This is the core of a belt pulley on an outdoor axis. One design must serve both the driven pulley and the idler; 400 a year.

Measure along the axis from the middle of the pulley.

- A toothed aluminium ring, bore 24 mm, sits from -12.75 to 12.75 and passes on 21 N m.
- A flange with a 20.1 mm bore follows on each side, out to 14.
- Bearings of 20 mm bore sit from 14 to 23 on each side. The belt pulls across the axis with up to 3,200 N.
- At the driven end a shaft comes in from -23. It has a collar 16 mm across and 2 thick, which must end flush, then a seat of 14.07 mm that is bonded in. Its 14 h6 end must slide through first.
- The shaft's key is 5 mm wide and stands 8.1 mm above the axis.

Speed reaches 3,000 rpm, in the wet.

Two bearings, a pressed ring and a bonded shaft all centre on this piece, so it is turned from 316 bar, and both journals are ground on one mandrel. The keyway is broached.

The middle is 24.05 mm across and 25.5 long. That gives the ring 0.05 mm of press, and a knurled band keys it against turning. The shoulders at its ends stop the flanges. The journals are 20.012 mm, a light press in the bearings, and the hub ends at 23 mm, level with them.

The bore is 14.1 mm: it passes the 14 h6 end and leaves 0.03 mm for the retaining compound round the shaft's seat. A recess of 16.5 x 2 mm takes the collar.

The keyway runs the full length, 5 mm wide and up to 8.2 mm from the axis, 0.1 mm over the key. Beside its corners, 1.5 mm of wall is left under the bearings. On the idler the keyway stays empty; one piece for both ends is worth that.

The part in OpenSCAD (millimetres):

```openscad
// Pulley hub. Along Z, with the keyway toward +Y. The knurled band of the ring's seat and the collar's seat lie toward -Z. The band is 8 long and is not modelled: the seat is drawn plain.

$fn = 96;

LEAD_IN = 0.4;
MAIN_BORE = 20;
MAIN_W = 9;
MAIN_Y = 14;
JOURNAL_GRIP = 0.012;
HUB_Y = MAIN_Y + MAIN_W;
PULLEY_W = 25.5;
HUB_D = 24;
HUB_GRIP = 0.05;
HUB_BORE = 14.1;  // the shaft's end passes it freely, also with the ring and the bearings pressed on
COLLAR_T = 2;
COLLAR_SEAT_D = 16.5;
KEY_W = 5;
HUB_KEYWAY = 8.2;
HUB_KEYWAY_R = 0.25;
eps = 0.01;

// A centred cylinder with both ends chamfered.
module chamfered(d, h, edge = LEAD_IN) {
    rotate_extrude()
        polygon([
            [0, -h / 2],
            [d / 2 - edge, -h / 2],
            [d / 2, -h / 2 + edge],
            [d / 2, h / 2 - edge],
            [d / 2 - edge, h / 2],
            [0, h / 2]
        ]);
}

// The cutter of a hole from z = 0 up to depth.
module drilled(d, depth) {
    translate([0, 0, -eps])
        cylinder(d = d, h = depth + eps);
}

// The cutter of a hole's lead-in, narrowing upward from z = 0.
module lead_in(d, edge = LEAD_IN) {
    translate([0, 0, -eps])
        cylinder(r1 = d / 2 + edge + eps, r2 = d / 2, h = edge + eps);
}

module keyway_outline() {
    offset(r = HUB_KEYWAY_R)
        offset(delta = -HUB_KEYWAY_R)
            translate([-KEY_W / 2, 0])
                square([KEY_W, HUB_KEYWAY]);
}

difference() {
    union() {
        chamfered(HUB_D + HUB_GRIP, PULLEY_W);
        chamfered(MAIN_BORE + JOURNAL_GRIP, 2 * HUB_Y);
    }

    translate([0, 0, -HUB_Y])
        drilled(COLLAR_SEAT_D, COLLAR_T);

    cylinder(d = HUB_BORE, h = 2 * HUB_Y + 2 * eps, center = true);
    translate([0, 0, COLLAR_T - HUB_Y])
        lead_in(HUB_BORE);
    translate([0, 0, HUB_Y])
        mirror([0, 0, 1])
            lead_in(HUB_BORE);

    linear_extrude(2 * HUB_Y + 2 * eps, center = true)
        keyway_outline();
}
```
